- Lowest deck of an under-ride transport vehicle. It ties two side frames together and carries less than 15 kg of walls and electrical units, screwed on from above with M5 and M4.
- Datum: x = 0 at the drive axle, nose toward −x, y = 0 on the centre line, heights from the floor. Top face at 55, underside at least 30.
- Side frames: 20 thick, centred on y = ±203. M8 screws from below at x = −196, −90, 82, 180, 280, 400; 8 mm dowels at −116 and 335.
- Drive wheels: 200 diameter, y = ±258 to ±308, removed downward. Their arms start at y = ±216 and reach down to 40; screw heads at x = ±25 stand in to ±210.
- Castors sweep 164 diameter at x = ±308 and tilt 3° in front, 5.5° behind.
- Scanners at x = −464 and 502: four M4 from below on a 68 circle. Camera at the origin, lens 38.
- Earth: the 230 V inlet's earth lugs sit on a wall's foot at x = 234, y = −302. Their M4 screw goes into the plate and bonds it.
- Room: 1,250 turning circle, 800 wide. Indoors, coolant drips. 40 a year.

The plate must be flat, hold threads and place the frames accurately, so I mill it from 15 mm 6061-T6 and anodise it against coolant. The film insulates, so the earth screw's hole is tapped after anodising, into bare metal. The M8 heads must not hang below: 9 mm counterbores sink them and leave 6 mm of metal under each head.

Each frame brings two dowels, which drop into the plate. One hole is round and the other a slot along the frame, so small errors in pitch don't jam it.

The wheel notches are 240 mm wide and open to the edge, so a 200 mm wheel drops out. They reach in to y = 214, 2 mm clear of the arms, and step in to 204 in the middle to clear the screw heads. That still leaves a neck 408 mm wide between them.

The front castor well is 170 mm and the rear one 178 mm, because the rear castor tilts further. The plan is 1,100 × 700 mm with rounded ends, so it turns within its 1,250 mm circle.

The part in CadQuery (millimetres):

```python
"""Base plate. z = 0 is its underside, 40 above the floor."""

import math
import cadquery as cq

SIDES = (-1, 1)


def polar(r, angle, centre=(0, 0)):
    return (centre[0] + r * math.cos(math.radians(angle)), centre[1] + r * math.sin(math.radians(angle)))


def ring_of(r, count, start=0, centre=(0, 0)):
    return [polar(r, start + 360 * k / count, centre) for k in range(count)]


def both_sides(points):
    return [(x, s * y) for s in SIDES for x, y in points]


BASE_T = 15
BASE_TIP, BASE_HALF, BASE_END_R, BASE_CORNER_R = 550, 350, 520, 120
NOTCH_X, NOTCH_Y, NOTCH_R = 120, 214, 10
NOTCH_STEP = (56, 204)  # clears the gearbox screws
CASTOR_WELLS, CAMERA_WINDOW = (170, 178), 40
SHEET_T = 2
FOOT_W = 22
SCANNER_WALL = [(-106, 312), (-120, 312), (-404, 28), (-404, -28), (-120, -312), (-106, -312)]
SCANNER_FEET = [(1, 180, 250), (3, 152, 222)]  # facet, from, to
SIDE_WALL_X, SIDE_WALL_Y = (121, 412), 316
TAIL_X, TAIL_BAY_X = 480, 452  # the wall and its controls stand back behind the tail scanner's half circle
TAIL_WALL_RIGHT = [(TAIL_BAY_X, 28), (TAIL_X, 62), (TAIL_X, 216), (465, 252), (414, 314)]  # past its corner
TAIL_WALL = [(x, -y) for x, y in TAIL_WALL_RIGHT[::-1]] + TAIL_WALL_RIGHT
TAIL_FEET = [(1, 7.5, 31.5), (4, 7, 49), (7, 7.5, 31.5)]
PLATE_T = 20
ARM_Y = 216
CASTOR_X = 308
GUARD_HALF = CASTOR_WELLS[1] / 2 + 4
GUARD_GAP = 1
FRAME_Y = 193
FRAME_MID = FRAME_Y + PLATE_T / 2
FRAME_FOOT_X, FRAME_FOOT_DOWELS_X = (-196, -90, 82, 180, 280, 400), (-116, 335)
DOWEL = 8
DOWEL_SLIP, DOWEL_SLOT = DOWEL + 0.03, DOWEL + 2  # a frame's first pin enters a round hole, and its second a slot
LIDAR_X = -464
LIDARS_AT = [(LIDAR_X, 0), (502, 0)]
LIDAR_HOLES = ring_of(34, 4, 45)
DRIVE, DRIVES_AT = (100, 76, 34), [(-125, -105), (-125, 105), (130, -105), (130, 105)]
CONVERTER, CONVERTER_AT = (90, 64, 32), (-135, 0)
BUS_BLOCK, BUS_BLOCK_AT = (70, 44, 36), (154, 0)
SOFT_START, SOFT_START_AT = (70, 60, 30), (250, 130)
CHOPPER, CHOPPER_AT = (70, 60, 44), (250, -130)
STANDBY, STANDBY_AT = (70, 60, 40), (365, -130)
RELAY, RELAY_AT = (60, 30, 30), (140, -45)
BUFFER, BUFFER_AT = (64, 32, 44), (-135, -162)
JUNCTION = (76, 40, 24)
TAIL_JUNCTION_AT = (365, 130)
CAMERA, CAMERA_AT = (60, 56, 48), (0, 0)
CHARGER, CHARGER_AT = (150, 52, 108), (344, -266)
CONTACTOR, CONTACTORS_AT = (46, 46, 58), [(282, 270), (181, 270)]
FUSE, FUSE_AT = (64, 28, 34), (374, 254)
CONTROL_FUSE, CONTROL_FUSE_AT = (40, 20, 26), (374, 281)
EAR = 14
EARTH_AT = (234, FOOT_W - 8 - SIDE_WALL_Y)  # on the foot of the wall that carries the inlet
PILLARS = [(68, 14), (-60, 14)]
METRIC = {3: (0.5, 3.4, 6.5), 4: (0.7, 4.5, 8), 5: (0.8, 5.5, 10), 6: (1, 6.6, 11), 8: (1.25, 9, 15), 10: (1.5, 11, 18), 12: (1.75, 13.5, 20)}


def moved(points, centre):
    return [(x + centre[0], y + centre[1]) for x, y in points]


def round_each(centres, points):
    return [p for centre in centres for p in moved(points, centre)]


def counterbored(body, points, size):
    """Screw holes with their heads sunk into the underside."""
    _, hole_d, head_d = METRIC[size]
    heads = cq.Workplane("XY").pushPoints(points).circle(head_d / 2).extrude(size + 1)
    return body.pushPoints(points).hole(hole_d).cut(heads)


def ears(size, centres):
    """Where the two screws of an electrical unit go."""
    return [(x + s * (size[0] + EAR) / 2, y) for x, y in centres for s in SIDES]


def facet_point(path, k, along, inward):
    """A point beside a wall's facet k, inward into the vehicle."""
    (x0, y0), (x1, y1) = path[k], path[k + 1]
    length = math.hypot(x1 - x0, y1 - y0)
    way = ((x1 - x0) / length, (y1 - y0) / length)
    return (x0 + way[0] * along - way[1] * inward, y0 + way[1] * along + way[0] * inward)


def foot_screws(path, feet):
    return [facet_point(path, k, along, FOOT_W - 8) for k, a, b in feet for along in sorted({a + 12, b - 12})]


def on_frames(xs):
    return both_sides([(x, FRAME_MID) for x in xs])


SIDE_WALL_SCREWS = [(x, SIDE_WALL_Y - FOOT_W + 8) for x in (165, 280, 395)]
WELL_PLATE_Y = (ARM_Y + PLATE_T + 2, SIDE_WALL_Y - SHEET_T - 0.5)
WELL_PLATE_SCREWS = [(SIDE_WALL_X[0] + FOOT_W - 8, y) for y in (WELL_PLATE_Y[0] + 15, WELL_PLATE_Y[1] - 15)]
GUARD = [(GUARD_GAP / 2, -GUARD_HALF), (GUARD_HALF, -GUARD_HALF), (GUARD_HALF, GUARD_HALF), (GUARD_GAP / 2, GUARD_HALF)]
GUARD_FEET = [(1, 7, 31), (1, 2 * GUARD_HALF - 31, 2 * GUARD_HALF - 7)]
GUARD_SCREWS = [(CASTOR_X + s * x, y) for s in SIDES for x, y in foot_screws(GUARD, GUARD_FEET)]
LIDAR_SCREWS = round_each(LIDARS_AT, LIDAR_HOLES)
WALL_SCREWS = foot_screws(SCANNER_WALL, SCANNER_FEET) + foot_screws(TAIL_WALL, TAIL_FEET) + both_sides(SIDE_WALL_SCREWS) + both_sides(WELL_PLATE_SCREWS)
BASE_UNIT_SCREWS = [*ears(DRIVE, DRIVES_AT), *ears(CONVERTER, [CONVERTER_AT]), *ears(BUS_BLOCK, [BUS_BLOCK_AT]), *ears(CAMERA, [CAMERA_AT]),
                    *ears(CHARGER, [CHARGER_AT]), *ears(CONTACTOR, CONTACTORS_AT), *ears(FUSE, [FUSE_AT]), *ears(CONTROL_FUSE, [CONTROL_FUSE_AT]),
                    *ears(SOFT_START, [SOFT_START_AT]), *ears(CHOPPER, [CHOPPER_AT]), *ears(STANDBY, [STANDBY_AT]), *ears(JUNCTION, [TAIL_JUNCTION_AT]),
                    *ears(RELAY, [RELAY_AT]), *ears(BUFFER, [BUFFER_AT])]
BASE_M5_HOLES = [*WALL_SCREWS, *GUARD_SCREWS, *PILLARS]


def plan(workplane, tip, half, end_r, corner_r):
    """A plan with straight flanks, a great arc at each end and round corners."""
    hub = (tip - end_r, 0)
    angle = math.degrees(math.asin((half - corner_r) / (end_r - corner_r)))
    corner = polar(end_r - corner_r, angle, hub)
    flank_x = corner[0]
    mx, my = polar(corner_r, (90 + angle) / 2, corner)
    jx, jy = polar(end_r, angle, hub)
    return (
        workplane.moveTo(flank_x, -half)
        .threePointArc((mx, -my), (jx, -jy))
        .threePointArc((tip, 0), (jx, jy))
        .threePointArc((mx, my), (flank_x, half))
        .lineTo(-flank_x, half)
        .threePointArc((-mx, my), (-jx, jy))
        .threePointArc((-tip, 0), (-jx, -jy))
        .threePointArc((-mx, -my), (-flank_x, -half))
        .close()
    )


# the workplane lies on the top face, so that holes go down from it
top = cq.Workplane("XY", origin=(0, 0, BASE_T))
plate = plan(top, BASE_TIP, BASE_HALF, BASE_END_R, BASE_CORNER_R).extrude(-BASE_T)

half = [(NOTCH_X, BASE_HALF + 10), (NOTCH_X, NOTCH_Y), (NOTCH_STEP[0] + 12, NOTCH_Y), (NOTCH_STEP[0] - 6, NOTCH_STEP[1])]
notch = (
    cq.Workplane("XY")
    .polyline(half + [(-x, y) for x, y in half[::-1]])
    .close()
    .extrude(BASE_T)
    .edges("|Z")
    .filter(lambda e: e.Center().y < BASE_HALF)
    .fillet(NOTCH_R)
)
plate = (
    plate.cut(notch)
    .cut(notch.mirror("XZ"))
    .edges("|Z")
    .filter(lambda e: abs(abs(e.Center().x) - NOTCH_X) < 0.1 and abs(e.Center().y) > BASE_HALF - 0.1)
    .fillet(5)
)

for way, well in zip(SIDES, CASTOR_WELLS):
    plate = plate.pushPoints([(way * CASTOR_X, 0)]).hole(well)
plate = plate.pushPoints([CAMERA_AT]).hole(CAMERA_WINDOW)
plate = counterbored(plate, on_frames(FRAME_FOOT_X), 8)
plate = counterbored(plate, LIDAR_SCREWS, 4)
plate = plate.pushPoints(on_frames(FRAME_FOOT_DOWELS_X[:1])).hole(DOWEL_SLIP)
plate = plate.pushPoints(on_frames(FRAME_FOOT_DOWELS_X[1:])).slot2D(DOWEL_SLOT, DOWEL_SLIP).cutBlind(-BASE_T)
plate = plate.pushPoints(BASE_M5_HOLES).hole(5)
plate = plate.pushPoints([*BASE_UNIT_SCREWS, EARTH_AT]).hole(4)

result = plate
```
